- Six of these tie the posts of a camera and conveyor stand together from front to back, at three heights; 360 a year.
- Datum: the rail's axis, at mid-length.
- Posts: 40 mm square aluminium with facing sides at ±310 mm. Each has a T-slot on the rail's axis: mouth 8.2 mm, lips 2.5 mm thick, room behind them 16.4 mm wide and 7.5 mm deep. A 6.5 mm hole through the post gives a key access to that slot.
- The stand is put together from above, with the rails sliding down the posts, and must be adjustable later.
- A door buffer on an M5 nut hangs under one rail, 155 mm off the middle; the nuts are made for 8 mm slots.
- Load: a fitter leaning on it, 1,000 N at mid-length.
- Dry hall, touched by hand.

Slots are wanted along the rail as well as in the posts, so the rail is the same kind of section: a 40 × 40 mm extrusion in 6063 with an 8 mm slot in each face. It is sawn to 620 mm and anodised.

Its core is a 6.8 mm hole, the drill size for M8, so each end only needs tapping, 22 mm deep. An M8 × 20 button-head screw sits in each end with its head inside the post's slot. The head slides down with the rail and is tightened through the post's hole, leaving no bracket in the corner. After the 2.5 mm lip, 17.5 mm of thread holds.

The section's second moment is about 105,000 mm⁴. With 1,000 N at the middle of 620 mm, the moment is 155 N m, the stress about 30 MPa and the sag 0.7 mm. The saw cuts stay square and unbroken, as they close against the posts.

CAD program (CadQuery, mm):

```python
"""Side rail."""

import cadquery as cq

PROFILE, PROFILE_R, CORE_D = 40, 3, 6.8
SLOT_W, SLOT_LIP, SLOT_ROOM, SLOT_DEEP = 8.2, 2.5, 16.4, 10  # 8 mm T-slot
STAND_D = 700
SIDE_L = STAND_D - 2 * PROFILE


def t_slot():
    """Half the corners of the T-slot that opens toward +x, from its mouth inward, as (x, y, corner radius)."""
    h = PROFILE / 2
    return [
        (h, SLOT_W / 2, 0.5),
        (h - SLOT_LIP, SLOT_W / 2, 0.4),
        (h - SLOT_LIP, SLOT_ROOM / 2, 0.5),
        (h - SLOT_LIP - 3.3, SLOT_ROOM / 2, 0.5),
        (h - SLOT_DEEP, 4, 0.5),
    ]


def at_corner(edge, x, y):
    """Whether a lengthwise edge lies at that corner of any of the four slots."""
    c = edge.Center()
    low, high = sorted((abs(c.x), abs(c.y)))
    return abs(low - y) < 1e-3 and abs(high - x) < 1e-3


def profile(length):
    """40 x 40 with four slots, four corner voids, and a core at the tap size of M8."""
    half = t_slot()
    points = [(x, -y) for x, y, r in half] + [(x, y) for x, y, r in half[::-1]]
    slot = cq.Workplane("XY").polyline(points).close().extrude(length / 2, both=True)
    voids = (
        cq.Workplane("XY")
        .rarray(2 * 14.1, 2 * 14.1, 2, 2)
        .rect(7.4, 7.4)
        .extrude(length / 2, both=True)
        .edges("|Z")
        .fillet(1.2)
    )

    body = cq.Workplane("XY").box(PROFILE, PROFILE, length).edges("|Z").fillet(PROFILE_R)
    for angle in (0, 90, 180, 270):
        body = body.cut(slot.rotate((0, 0, 0), (0, 0, 1), angle))
    for x, y, r in half:
        body = body.edges("|Z").filter(lambda e: at_corner(e, x, y)).fillet(r)

    core = cq.Workplane("XY").circle(CORE_D / 2).extrude(length / 2, both=True)
    return body.cut(voids).cut(core)


length = SIDE_L

# threads are plain, at the major diameter
tapped_ends = (
    cq.Workplane("XY", origin=(0, 0, length / 2)).circle(8 / 2).extrude(-22)
    .union(cq.Workplane("XY", origin=(0, 0, -length / 2)).circle(8 / 2).extrude(22))
)

result = profile(length).cut(tapped_ends)
```
